Please design the piston of a nine-cylinder hydraulic pump; 27,000 a year are needed.

It slides in a bronze bore of 14.5 mm that runs from 8 to 54 mm behind the pivot plane. At its front it holds a bronze slipper by an 11 mm ball, whose centre travels 9.5 mm either side of that plane. The ball's surface ends 45° from the slipper's axis, where a 7.5 mm neck begins. The slipper swivels by 17.5° every way and must never come off: on the suction stroke it is pulled. It also needs oil from the cylinder through the ball's centre.

Peaks of 315 bar press with 5.2 kN along the bore and 1.6 kN sideways at the ball. Speed reaches 3,000 rpm.

This part takes wear outside and has to grip a ball inside. 16MnCr5 suits both: it is turned, case-hardened and ground, while the rim stays soft enough to be swaged over the ball.

The diameter is 14.47 mm, 0.03 under the bore, so it seals by fit alone. It reaches 43 mm behind the ball's centre, which leaves 1.5 mm to the end of the bore when fully in. Fully out, 25 mm are still guided. There the side load acts 17.5 mm ahead of the bore, and 1.6 kN bends the piston with about 97 MPa.

The socket is 11.06 mm. Its rim reaches 2.3 mm past the ball's centre, where the opening is 10.1 mm, so the ball is held. The rim's edge stands 65° from the axis. The ball's own edge comes to 45 + 17.5 = 62.5°, so the neck stays clear.

A 4 mm drilling brings oil to the slipper.

CAD program (CadQuery, mm):

```python
"""Piston."""

import cadquery as cq

BORE_D = 14.5
PISTON_D, PISTON_L, OIL_D = BORE_D - 0.03, 43, 4
SOCKET_D = 11.06
SOCKET_RIM = 2.3

# (diameter, z)
RIM = [(SOCKET_D + 0.8, -SOCKET_RIM), (SOCKET_D + 2, 0), (PISTON_D, 3)]  # closed over the slipper's ball
PISTON = RIM + [(PISTON_D, PISTON_L - 0.5), (PISTON_D - 1, PISTON_L)]

result = (
    cq.Workplane("XZ")
    .polyline([(0, -SOCKET_RIM)] + [(d / 2, z) for d, z in PISTON] + [(0, PISTON_L)])
    .close()
    .revolve(360, (0, 0), (0, 1))
    .faces(">Z")
    .workplane()
    .hole(OIL_D)
    .cut(cq.Workplane("XY").sphere(SOCKET_D / 2))
)
```
